This arm holds an electric cylinder in front of a post on a laboratory press, and slides on the post for height setting. Take the middle of the screw pattern on the cylinder's rear face as datum. The cylinder is 43 mm wide and reaches 122 below datum, with its rod below that; its corners are cut, so that face is flat over the middle 35 only. It has a central vertical groove 10 wide and 1.5 deep, M5 threads at ±14.5 across and ±23 up, and a slip hole for a 5 mm dowel 14.5 to the right. The post's face lies 125.5 mm behind; its top is 42 mm below datum at the usual setting. The head, which is the arm with all that it carries, can be set from 20 mm lower to 30 mm higher. An 8 mm slot down the post's centre holds a nut bar 66 mm long with four M6 threads at 18 mm pitch, centred 108 below datum. An M5 screw, 14 to the right at that height, must run 5 mm deep in a track in the post. The thrust line is 21.5 mm ahead of datum and carries up to 260 N either way. Indoor use; 200 arms a year.

The thrust acts well ahead of the post, so the arm is mainly a bending part, and stiffness matters because its flex reads as travel. I mill it from 6061 plate, one side after the other, and anodise it.

A 9 mm flange takes the cylinder, an 18 × 60 mm beam reaches back, and a leg 40 wide, 30 thick and 103 long lies on the post. The beam's width leaves the M5 heads 1.25 mm clear. The weakest section is where the 18 mm beam turns down into the leg: 260 × 132 / 2,610 = 13 N/mm². A 12 mm fillet eases that corner.

The leg's full width starts only at the post's top, so a driver reaches the flange screws from behind at the usual setting. With the head right down, the post's top is 22 below datum and hides the lower two, at 23, so the head must be raised before they are turned. Tongues of 9.8 and 7.9 mm align the arm in the cylinder's groove and the post's slot. A pressed-in dowel carries the cylinder while it is bolted. The catch screw's hole is tapped only over the last 12 mm, next to the post.

The model, in OpenSCAD:

```openscad
// Arm. At the usual setting its flange stands above the post and its leg below the flange, so a straight driver reaches all its screws until the cylinder is on.
// From then on the leg's screws are behind the cylinder and its rod, and take an L-key

$fn = 96;
EPS = 0.01;

LEAD_IN = 0.5;
CLEARANCE = 5.5;  // M5

function corners(x, y) = [[-x, -y], [x, -y], [x, y], [-x, y]];

BASE_H = 55;
FOOT_H = 6.5;
COVER_T = 1.5;
BASE_Z = FOOT_H + COVER_T;
DECK_Z = BASE_Z + BASE_H;
POST_W = 40;
POST_Y = 167;
SLOT_W = 8;
POST_L = 320;
DOWEL_TIGHT = 4.98;
POST_FRONT = POST_Y - POST_W / 2;
POST_TOP = DECK_Z + POST_L;
BARREL_W = 43;
REGISTER_W = 10;
MOUNT_X = 14.5;
MOUNT_PITCH = 46;
MOUNT_Z = 425;
MOUNT_SCREWS = corners(MOUNT_X, MOUNT_PITCH / 2);
ARM_W = 40;
ARM_L = POST_FRONT - BARREL_W / 2;
FLANGE_T = 9;
FLANGE_H = 70;
BEAM_W = 18;
BEAM_H = 60;
BEAM_NOSE = 40;
LEG_T = 30;
LEG_L = 103;
ARM_FILLET = 12;
LEG_TOP = POST_TOP - MOUNT_Z;
LEG_END = LEG_TOP - LEG_L;
FRONT_TONGUE = [REGISTER_W - 0.2, 1.2];  // width, height
REAR_TONGUE = [SLOT_W - 0.1, 2];
CLAMP_PITCH = 18;
CLAMP_COUNT = 4;
CLAMP_HOLE = 6.4;
CLAMP_MID = LEG_END + 37;  // the whole nut bar stays in the post with the head right up
CLAMP_SCREWS = [for (k = [0 : CLAMP_COUNT - 1]) (k - (CLAMP_COUNT - 1) / 2) * CLAMP_PITCH];
// a screw in the leg runs in a track of the post, and ends the head's travel both ways
CATCH_D = 5;
CATCH_X = 14;
CATCH_TAP = 12;
FACE_FRONT = [90, 0, 0];
FACE_REAR = [-90, 0, 0];

// The arc of radius r that rounds corner p between its neighbours a and b.
function fillet(a, p, b, r) =
    let (
        u = (a - p) / norm(a - p),
        v = (b - p) / norm(b - p),
        half = acos(u * v) / 2,
        centre = p + (u + v) / norm(u + v) * r / sin(half),
        start = p + u * r / tan(half) - centre,
        from = atan2(start[1], start[0]),
        turn = sign(cross(p - a, b - p)) * (180 - 2 * half),
        steps = ceil(abs(turn) / 360 * $fn)
    )
    [for (i = [0 : steps]) centre + r * [cos(from + turn * i / steps), sin(from + turn * i / steps)]];

// A polygon of [x, y, fillet radius] corners.
module rounded_polygon(points) {
    n = len(points);
    xy = [for (p = points) [p[0], p[1]]];
    polygon([
        for (i = [0 : n - 1])
            each points[i][2] == 0
                ? [xy[i]]
                : fillet(xy[(i + n - 1) % n], xy[i], xy[(i + 1) % n], points[i][2])
    ]);
}

// A flat-bottomed hole along -z.
module bore(d, depth) {
    translate([0, 0, -depth]) cylinder(d = d, h = depth + EPS);
}

// The lead-in of a hole that enters along -z.
module countersink(d) {
    r = d / 2 + LEAD_IN;
    translate([0, 0, -r]) cylinder(r1 = 0, r2 = r + EPS, h = r + EPS);
}

// The arm from the side, in y and z, with both tongues.
module arm_outline() {
    front = -FRONT_TONGUE[1];
    rear = ARM_L + REAR_TONGUE[1];
    leg = ARM_L - LEG_T;
    back = ARM_L - 0.5;
    waist = FLANGE_T + FLANGE_H - BEAM_H;
    rounded_polygon([
        [front, -FLANGE_H / 2, 0],
        [FLANGE_T, -FLANGE_H / 2, 0],
        [waist, -BEAM_H / 2, ARM_FILLET],
        [leg, -BEAM_H / 2, ARM_FILLET],
        [leg, LEG_END, 0],
        [rear, LEG_END, 0],
        [rear, LEG_TOP - 10, 0],
        [back, LEG_TOP, 0],
        [back, BEAM_H / 2 - BEAM_NOSE, 0],
        [back - BEAM_NOSE, BEAM_H / 2, ARM_FILLET],
        [waist, BEAM_H / 2, ARM_FILLET],
        [FLANGE_T, FLANGE_H / 2, 0],
        [front, FLANGE_H / 2, 0]
    ]);
}

module arm() {
    difference() {
        rotate([90, 0, 90]) linear_extrude(ARM_W, center = true) arm_outline();

        for (side = [0, 1]) mirror([side, 0, 0]) {
            translate([BEAM_W / 2, FLANGE_T, LEG_TOP])
                cube([ARM_W, 2 * ARM_L, 2 * FLANGE_H]);
            translate([FRONT_TONGUE[0] / 2, -ARM_W, -FLANGE_H])
                cube([ARM_W, ARM_W, 2 * FLANGE_H]);
            translate([REAR_TONGUE[0] / 2, ARM_L, 1.5 * LEG_END])
                cube([ARM_W, ARM_W, -3 * LEG_END]);
        }

        for (p = MOUNT_SCREWS)
            translate([p[0], FLANGE_T, p[1]]) rotate(FACE_REAR)
                bore(CLEARANCE, FLANGE_T + EPS);

        for (z = CLAMP_SCREWS)
            translate([0, ARM_L - LEG_T, CLAMP_MID + z]) rotate(FACE_FRONT)
                bore(CLAMP_HOLE, LEG_T + REAR_TONGUE[1] + EPS);

        // The barrel hangs on a dowel in the flange
        translate([MOUNT_X, 0, 0]) rotate(FACE_FRONT) {
            bore(DOWEL_TIGHT, FLANGE_T + EPS);
            countersink(DOWEL_TIGHT);
        }

        // The catch screw's hole is tapped at the post's end
        translate([CATCH_X, ARM_L - LEG_T, CLAMP_MID]) rotate(FACE_FRONT) {
            bore(CATCH_D, LEG_T + EPS);
            bore(CLEARANCE, LEG_T - CATCH_TAP);
        }
    }
}

arm();
```
